- Job: keep rain and dust out round a service door in the sloping back of a robot (IP54, -20 to 50 °C).
- The door's opening in the plastic skin is 186 x 146 mm with 12 mm corners.
- Behind the skin a metal plate forms a ledge, 8 mm wide all round, inside that opening.
- The door is a flat 2 mm aluminium sheet. It lands on the skin, 2.7 mm above the ledge, and stops there.
- Eight M4 screws hold it, 6 mm outside the opening's edge and up to 100 mm apart.
- The door is opened for fuses, so the seal must recover and stay in place.
- 100 pieces a year.

The gap is fixed at 2.7 mm by metal and plastic, so only the seal's stiffness and free height are open. A thin door with screws up to 100 mm apart can't press solid rubber without bowing. Closed-cell foam is soft enough and takes up no water.

At 4 mm free height it is squeezed by (4 - 2.7) / 4 = 32%. That covers small waves in the sheet and still lets the foam recover.

The ring measures 185 x 145 mm outside and 170 x 130 inside. It fills the ledge, with 0.5 mm of play to the skin so that it drops in without wrinkling. At 7.5 mm wide it needs no holes, because the screws pass outside it.

It is cut in one piece by laser from sheet, so there is no joint to leak at a corner, and no cutting die to pay for. It is bonded to the ledge and stays there when the door comes off.

CAD program (FreeCAD, mm):

```python
"""Door gasket."""

import FreeCAD as App
import Part
from FreeCAD import Vector

DOOR = (186, 146, 12, (0, 0))  # in the rear slope, over fuses and power board
GASKET_LEDGE = 8
FOAM_T = 4


def pad(length, width, r, height, at=(0, 0)):
    corner = Vector(at[0] - length / 2, at[1] - width / 2, 0)
    box = Part.makeBox(length, width, height, corner)
    uprights = [e for e in box.Edges if e.BoundBox.ZLength > height / 2]
    return box.makeFillet(r, uprights)


def round_opening(opening, height, grow=0):
    """The outline of an opening of the shell, grown all round."""
    length, width, r, at = opening
    return pad(length + 2 * grow, width + 2 * grow, r + grow, height, at)


opening = DOOR

gasket = round_opening(opening, FOAM_T, -0.5)
gasket = gasket.cut(round_opening(opening, FOAM_T, -GASKET_LEDGE))

result = gasket
Part.show(result)
```
